Housing of a manual zero-point station: it centres a fixture's pull stud and guides the slide that pulls it down. Datum: stud axis on the sole, front at -Y.

- Stud 40 mm across; fixture lands at Z 30.
- Indexing bolts, 16 mm, 50 mm from the axis on X and Y, reaching down 6 mm.
- Slide, 13.97 mm across, along Y at Z 14; its nose travels from Y -20.5 to -14.5.
- Behind it an M16 x 1.5 screw, outer end at Y -66.5 when fully in.
- Stop plate, 3.04 mm thick, inner face at Y -50.5, pushed in from below; top edge R30.8 about Z -10.
- M5 guide screw from above at Y -35, taken out to grease the slide through its hole.
- O-ring, 12 x 1.2 mm, in a groove of the slide; it goes in from the front with the slide, past that hole.
- Four M12 cap screws on a 50 mm square, 15 mm grip.
- Two 10 m6 dowels at X ±50, 10 mm proud, with play to correct 0.05 mm.
- 33 kN upward at the nose; 17.5 kN on the thread.
- The operator clocks its angle with a dial gauge.
- Y within ±72.5.

Yearly need: 600.

A hard bore, guide and landing face are needed around a tough core, so the body is nitriding steel 31CrMoV9. It is turned from bar, milled, nitrided and blackened, then ground on its working faces. The segment with the M16 thread is masked from nitriding to stay tough.

The 14 H7 guide leaves 8.5 mm of steel above it, where the 33 kN acts. A flat at Y -66.5 gives the radial hole a square start and lets the screw finish flush. The front indexing hole crosses above the thread. At 6.5 mm deep it takes the bolt and leaves 1.5 mm of wall.

A saw cut 3.175 mm wide and 21.5 mm deep, of 31.5 mm radius, seats the stop plate. Counterbores 15 mm deep sink the 12 mm screw heads below the face. One dowel enters a 10.07 mm hole and the other a slot of that width, which sets only the angle. Three ground flats on the flange, 72 mm from the axis, serve for clocking.

The model, in CadQuery:

```python
"""Module body."""

from math import radians, sqrt, tan
import cadquery as cq

BODY_D, BODY_H = 135, 30
RIM_W, RIM_H = 2.5, 1.5  # bevel round the top face
FLANGE_D, FLANGE_H = 148, 8
RELIEF_H, RELIEF_R = 2.5, 0.5  # groove at the root of the flange
GAUGE_FLAT = 72  # ground flats for clocking
SCREW_FLAT, FLAT_BEVEL = 66.5, 1.4
LEDGE_X = 14  # from here outward the flange is chamfered along the screw's flat
BORE_D = 40  # ISO 286 H6, centres the pull stud
RECESS_D, RECESS_DEPTH = 60, 0.5
INDEX_CIRCLE, INDEX_D, INDEX_LEAD = 100, 16, 2  # H7, for indexing bolts
INDEX_DEPTH = 6.5
BOLT_SQUARE, BOLT_HOLE, SEAT_D, SEAT_DEPTH = 50, 13.5, 20, 15  # DIN 974 counterbores for M12
AXIS_Z = 14  # screw and slide, above the sole
GUIDE_D, CORE_DEPTH = 14, 25  # H7 bore of the slide, behind the thread's core hole
DOG_Y = 35  # grease hole in the top face
FLUTE_D, FLUTE_DEPTH, FLUTE_Y = 12.7, 0.2, 33  # grease way in the guide's roof; keeps the O-ring off that hole's edge
SAW_R, SAW_W, SAW_DEPTH = 31.5, 3.175, 21.5  # seat of the stop plate, sawn into the sole
BREAK = 0.5  # chamfer at edges and mouths
SCREW_D = 16
SCREW_PITCH = 1.5
COLLAR_Z = 5
COLLAR_L = 2.5
TURNS = 3
OPENING = TURNS * SCREW_PITCH
NOSE_CLEAR = 0.5  # behind the bore's wall when open
TEE_Z = 22.5
DOWEL_X = 50
DOWEL_SEAT, DOWEL_SEAT_DEPTH, DOWEL_SLOT = 10.07, 12, 12  # jig-ground hole and slot, with play to correct 0.05 of pitch
SET_D = 5
DRILL_POINT = 140
REAM_ROOM, REAM_STOCK = 2, 0.2  # the drill is so much deeper and smaller than the reamer
BOLTS = [(i * BOLT_SQUARE / 2, j * BOLT_SQUARE / 2) for i, j in ((-1, -1), (1, -1), (1, 1), (-1, 1))]
INDEXES = [(i * INDEX_CIRCLE / 2, j * INDEX_CIRCLE / 2) for i, j in ((1, 0), (0, 1), (-1, 0), (0, -1))]
NOSE_Y = BORE_D / 2 + NOSE_CLEAR - OPENING
WAIST_Z = COLLAR_Z + COLLAR_L
PLATE_Y = NOSE_Y + TEE_Z + WAIST_Z + OPENING
THREAD_DEPTH = SCREW_FLAT - PLATE_Y
FLUTE_RISE = (GUIDE_D - FLUTE_D) / 2 + FLUTE_DEPTH


def hole(*steps, lead=BREAK, point=False):
    """The room of a hole below z = 0: (diameter, depth) steps, a chamfered mouth, a flat or pointed end."""
    r = steps[0][0] / 2
    outline, top = [(0, 0)] + [(r + lead, 0)] * bool(lead), lead
    for d, depth in steps:
        outline += [(d / 2, -top), (d / 2, -depth)]
        top = depth
    tip = steps[-1][0] / 2 / tan(radians(DRILL_POINT / 2)) if point else 0
    return cq.Workplane("XZ").polyline(outline + [(0, -top - tip)]).close().revolve()


def reamed(d, depth):
    """A blind reamed hole."""
    return hole((d, depth), (round(d) - REAM_STOCK, depth + REAM_ROOM), point=True)


def flute(d, length):
    """The room of a round groove along z, with a ball end at the origin."""
    r = d / 2
    return (
        cq.Workplane("XZ")
        .moveTo(0, -r)
        .threePointArc((r * sqrt(0.5), -r * sqrt(0.5)), (r, 0))
        .lineTo(r, length)
        .lineTo(0, length)
        .close()
        .revolve()
    )


top = cq.Workplane("XY", origin=(0, 0, BODY_H))
under = cq.Workplane(cq.Plane((0, 0, 0), (1, 0, 0), (0, 0, -1)))
front = cq.Workplane("XZ", origin=(0, -SCREW_FLAT, 0))
r, flange, bore, floor = BODY_D / 2, FLANGE_D / 2, BORE_D / 2, BODY_H - RECESS_DEPTH

flats = (
    cq.Workplane("XY", origin=(0, -SCREW_FLAT, 0))
    .box(2 * GAUGE_FLAT, SCREW_FLAT + GAUGE_FLAT, FLANGE_H, centered=(True, False, False))
    .edges("<Z or (>Z and (not <Y))")
    .chamfer(BREAK)
    .faces(">Z")
    .wires()
    .toPending()
    .extrude(BODY_H - FLANGE_H)
    .faces(">Z")
    .edges("<Y")
    .chamfer(FLAT_BEVEL)
)

body = (
    cq.Workplane("XZ")
    .moveTo(bore, BREAK)
    .lineTo(bore + BREAK, 0)
    .lineTo(flange - BREAK, 0)
    .lineTo(flange, BREAK)
    .lineTo(flange, FLANGE_H - BREAK)
    .lineTo(flange - BREAK, FLANGE_H)
    .lineTo(r, FLANGE_H)
    .tangentArcPoint((-RELIEF_R, RELIEF_R))
    .lineTo(r - RELIEF_R, FLANGE_H + RELIEF_H - RELIEF_R)
    .tangentArcPoint((RELIEF_R, RELIEF_R))
    .lineTo(r, BODY_H - RIM_H)
    .lineTo(r - RIM_W, BODY_H)
    .lineTo(RECESS_D / 2, BODY_H)
    .lineTo(RECESS_D / 2 - RECESS_DEPTH, floor)
    .lineTo(bore + BREAK, floor)
    .lineTo(bore, floor - BREAK)
    .close()
    .revolve()
    .intersect(flats)
)

# chamfers on the flange, both sides of the screw
body = body.cut(
    front.pushPoints([(side * (LEDGE_X + r / 2), FLANGE_H + BREAK) for side in (-1, 1)])
    .slot2D(r + 4 * BREAK, 4 * BREAK)
    .extrude(-1.5 * BREAK, taper=45)
)

for room, face, places in (
    (hole((SEAT_D, SEAT_DEPTH), (BOLT_HOLE, BODY_H)), top, BOLTS),
    (hole((INDEX_D, INDEX_DEPTH), lead=INDEX_LEAD), top, INDEXES),
    (hole((SET_D, BODY_H - AXIS_Z), lead=0), top, [(0, -DOG_Y)]),
    (hole((SCREW_D, THREAD_DEPTH), (SCREW_D - SCREW_PITCH, CORE_DEPTH), (GUIDE_D, SCREW_FLAT)), front, [(0, AXIS_Z)]),
    (flute(FLUTE_D, PLATE_Y - FLUTE_Y), cq.Workplane("XZ", origin=(0, -FLUTE_Y, 0)), [(0, AXIS_Z + FLUTE_RISE)]),
    (reamed(DOWEL_SEAT, DOWEL_SEAT_DEPTH), under, [(-DOWEL_X, 0)]),
):
    body = body.cut(
        face.pushPoints(places).eachpoint(lambda loc: room.val().moved(loc), useLocalCoordinates=True)
    )

# the second dowel only sets the angle
body = body.cut(
    cq.Workplane("XY").center(DOWEL_X, 0).slot2D(DOWEL_SLOT, DOWEL_SEAT).extrude(DOWEL_SEAT_DEPTH)
)
body = body.edges(
    cq.selectors.BoxSelector((DOWEL_X - DOWEL_SLOT / 2 - 1, -DOWEL_SEAT, -0.1), (DOWEL_X + DOWEL_SLOT / 2 + 1, DOWEL_SEAT, 0.1))
).chamfer(BREAK)

# seat of the stop plate
body = body.cut(
    cq.Workplane("XZ", origin=(0, -PLATE_Y, 0)).center(0, SAW_DEPTH - SAW_R).circle(SAW_R).extrude(SAW_W)
)

result = body
```
